Behind a toy robot's face, red LEDs form two eyes. The face should look like a black pane when they are off and show the dots clearly when they are on.

- Datum: the middle of the head; z up, the face toward the front.
- The helmet's wall is 2 mm thick and curved both ways. Its opening is about 49 mm wide and reaches from z = -26 to z = 29.
- A black mask behind has its front face 10.8 mm before the datum. A wall on it follows the opening's edge round the chin up to z = 14, and ends 3.65 mm under the helmet's outer surface.
- The pane goes in from behind, before the mask, and must not push through or rattle.
- The toy gets dropped, and children press on its face.
- 100,000 a year.

The pane must pass red light, hide what lies behind it and survive falls. Smoked polycarbonate does all three; acrylic is clearer but cracks more easily. A double curve in this number calls for injection moulding.

The pane follows the helmet's own surface and stands 0.2 mm proud of it, with about 0.15 mm of gap round the edge. It is 2 mm thick over the eyes. Round its edge runs a deeper rim. Up to z = 14 it reaches back to the mask's wall, which supports it when a child presses; above that nothing stands behind it, and the tabs keep the pane from tipping.

A tab on each side, from z = 4.6 to 14, reaches behind the helmet's wall. The tabs are 1.5 mm thick and fill the room between helmet and mask wall but for 0.1 mm in front and 0.05 mm behind. The pane is thus trapped without glue or screws. But those gaps alone would leave it 0.15 mm of play, and it would rattle. So each tab has a pip on its front, 0.3 mm high, at its outer end and at z = 11. The pip's sides run front to back, the way the mould opens: the tab's face stands only about 20 degrees off that way, and a small dome would catch. The helmet's wall bends the tab by 0.15 to 0.2 mm, and the tab's spring keeps the rim on the mask's wall. A child's press goes into that wall and not into the pips. The opening's sides taper by 2 degrees, and the pane's edge follows them.

The part in FreeCAD (millimetres):

```python
"""Visor."""

import FreeCAD as App
import Part
from FreeCAD import Vector
from math import cos, hypot, radians, tan

WALL = 2
DRAFT = 1  # of the tabs' sides, in degrees
LEAN = 0.035  # of the skins at their seams: 2 degrees
SEAM = 0.02  # the cut that ends the pane at the back lies this much farther forward
HEAD = [(-34, -19, 19, 21, 19), (-28, -30, 30, 28, 27), (-18, -34, 34, 32, 33), (0, -35.5, 35.5, 34, 36), (18, -32, 32, 29, 32),
        (29, -24.5, 24.5, 20, 24), (36, -12, 12, 10, 12), (38, -3, 3, 3, 3)]
X, Y, Z = Vector(1, 0, 0), Vector(0, 1, 0), Vector(0, 0, 1)
FRONT = App.Placement(Vector(0, 0, 0), App.Rotation(X, 90))
BOTH = (1, -1)


def outline(corners, inset=0, height=0):
    """A closed line through counterclockwise corners (u, v, radius), set in by inset."""
    points = [Vector(u, v, height) for u, v, r in corners]
    bends = []
    for k, p in enumerate(points):
        come = (p - points[k - 1]).normalize()
        go = (points[(k + 1) % len(points)] - p).normalize()
        turn = come.getAngle(go)
        corner = p + Z.cross(come + go) * (inset / (1 + come.dot(go)))
        r = corners[k][2] - inset
        run = r * tan(turn / 2)
        middle = corner + (go - come).normalize() * (r / cos(turn / 2) - r)
        bends.append((corner - come * run, middle, corner + go * run))
    edges = []
    for bend, following in zip(bends, bends[1:] + bends[:1]):
        edges.append(Part.Arc(*bend).toShape())
        edges.append(Part.LineSegment(bend[-1], following[0]).toShape())
    return Part.Wire(edges)


def prism(corners, start, end, draft=DRAFT, inset=0):
    """An outline extruded frontward from start to end, narrowing by its draft."""
    narrowed = inset + abs(end - start) * tan(radians(draft))
    solid = Part.makeLoft([outline(corners, inset, start), outline(corners, narrowed, end)], True, True)
    solid.Placement = FRONT
    return solid


def oblong(u0, u1, v0, v1, r):
    return [(u0, v0, r), (u1, v0, r), (u1, v1, r), (u0, v1, r)]


def rounded(row, full=0.62):
    """A full oval of four arcs, each with two handles."""
    place, v0, v1, low, high = row
    mid, half, sides = (v0 + v1) / 2, (v1 - v0) / 2, []
    for depth in (high, -low):
        lean = abs(depth) * full * LEAN
        points = [(0, v0), (depth * full, v0 + lean), (depth, mid - half * full), (depth, mid),
                  (depth, mid + half * full), (depth * full, v1 - lean), (0, v1)]
        sides.append([Vector(v, u, place) for u, v in points])
    return sides[0][:-1] + sides[1][:0:-1]


def eased(rows):
    """The rows with two handle rows between each pair, on curves that never overshoot."""
    steps = [hypot(b[0] - a[0], max(abs(q - p) for p, q in zip(a[1:], b[1:]))) for a, b in zip(rows, rows[1:])]
    rates = [[(q - p) / h for p, q in zip(a, b)] for a, b, h in zip(rows, rows[1:], steps)]

    def slope(k, span):
        if k in (0, len(rows) - 1):
            other = 2 * span + 1 - k
            return [1.5 * r - s / 2 for r, s in zip(rates[span], slope(other, span))]
        slopes = []
        for i, (p, q) in enumerate(zip(rates[k - 1], rates[k])):
            if i == 0:
                slopes.append((p + q) / 2)
            else:
                slopes.append(2 * p * q / (p + q) if p * q > 0 else 0)
        return slopes

    out = [rows[0]]
    for k, h in enumerate(steps):
        out.append([v + s * h / 3 for v, s in zip(rows[k], slope(k, k))])
        out.append([v - s * h / 3 for v, s in zip(rows[k + 1], slope(k + 1, k))])
        out.append(rows[k + 1])
    return out


def bezier_face(poles):
    surface = Part.BezierSurface()
    surface.increase(3, 3)
    for i, row in enumerate(poles, 1):
        for j, p in enumerate(row, 1):
            surface.setPole(i, j, p)
    return surface.toShape()


def bezier_edge(poles):
    curve = Part.BezierCurve()
    curve.setPoles(poles)
    return curve.toShape()


def head_skin(wall):
    """A solid lofted through the rows of the head, less wall all round."""
    net = [rounded(r) for r in eased(HEAD)]
    n, m = len(net), len(net[0])
    for i in range(3):
        net[i] = [p + Z * (abs(p.y) * LEAN * (1 - i / 3)) for p in net[i]]
        net[-1 - i] = [p - Z * (abs(p.y) * LEAN * (1 - i / 3)) for p in net[-1 - i]]

    def set_in(i, j):
        p, normals = net[i][j], []
        for di in BOTH:
            if 0 <= i + di < n:
                for dj in BOTH:
                    along, up = net[i][(j + dj) % m] - p, net[i + di][j] - p
                    normals.append((along.cross(up) * (di * dj)).normalize())
        end = 0 if i == 0 else 1 if i == n - 1 else None
        if end is not None:
            side = (p.y > 0) - (p.y < 0)
            normals += [Vector(0, -LEAN * side, 1 - 2 * end).normalize()] * 2
        total = sum(normals, Vector(0, 0, 0))
        mean = Vector(total).normalize()
        a, b, c = [sum((v * v.dot(e) for v in normals), e * 0.02) for e in (X, Y, Z)]
        aim = (total + mean * 0.02) * wall
        q = p + Vector(aim.dot(b.cross(c)), aim.dot(c.cross(a)), aim.dot(a.cross(b))) * (1 / a.dot(b.cross(c)))
        y = 0 if j in (0, m // 2) else q.y
        z = q.z
        if end is not None:
            z = HEAD[-end][0] + (1 - 2 * end) * (wall * hypot(1, LEAN) + abs(y) * LEAN)
        return Vector(q.x, y, z)

    inner = [[set_in(i, j) for j in range(m)] for i in range(n)]
    inner = [row + row[:1] for row in inner]
    faces = [bezier_face([row[j:j + 4] for row in inner[i:i + 4]]) for i in range(0, n - 1, 3) for j in range(0, m, 3)]
    for row in (inner[0], inner[-1]):
        edges = [bezier_edge(row[j:j + 4]) for j in range(0, m, 3)]
        ridge = Part.LineSegment(row[0], row[m // 2]).toShape()
        faces += [Part.Face(Part.Wire(part + [ridge])) for part in (edges[:2], edges[2:])]
    return Part.makeSolid(Part.makeShell(faces))


VISOR = [(0, -26.5, 90), (24, -25, 8), (24.5, 27, 12), (0, 29.3, 90), (-24.5, 27, 12), (-24, -25, 8)]
VISOR_TABS = oblong(-34, 34, 4.6, 14, 1)
VISOR_PIPS = [oblong(29.3, 34, 10, 12, 0.8), oblong(-34, -29.3, 10, 12, 0.8)]  # at the tabs' outer ends
MASK_Y = -10.8


def visor_window(inset=0):
    return prism(VISOR, 6, 40, 2, inset - 0.6)


def visor():
    """Smoked: it looks black, and passes the eyes' red light."""
    lining = head_skin(WALL - 0.2)
    pane = head_skin(-0.2).common(visor_window(0.15))
    tabs = head_skin(WALL + 0.1).common(prism(VISOR_TABS, 8, 40))
    pips = [lining.common(prism(pip, 10, 40)) for pip in VISOR_PIPS]  # 0.3 proud of the tabs, to take up their play
    outside = pane.fuse(tabs)
    for pip in pips:
        outside = outside.fuse(pip)
    outside = outside.removeSplitter()

    back = Part.makeBox(400, 100, 400, Vector(-200, MASK_Y - 0.4 - SEAM, -200))
    for inside in (head_skin(WALL + 1.6), lining.common(visor_window(2)), back):
        outside = outside.cut(inside)
    return outside.removeSplitter()


result = visor()
Part.show(result)
```
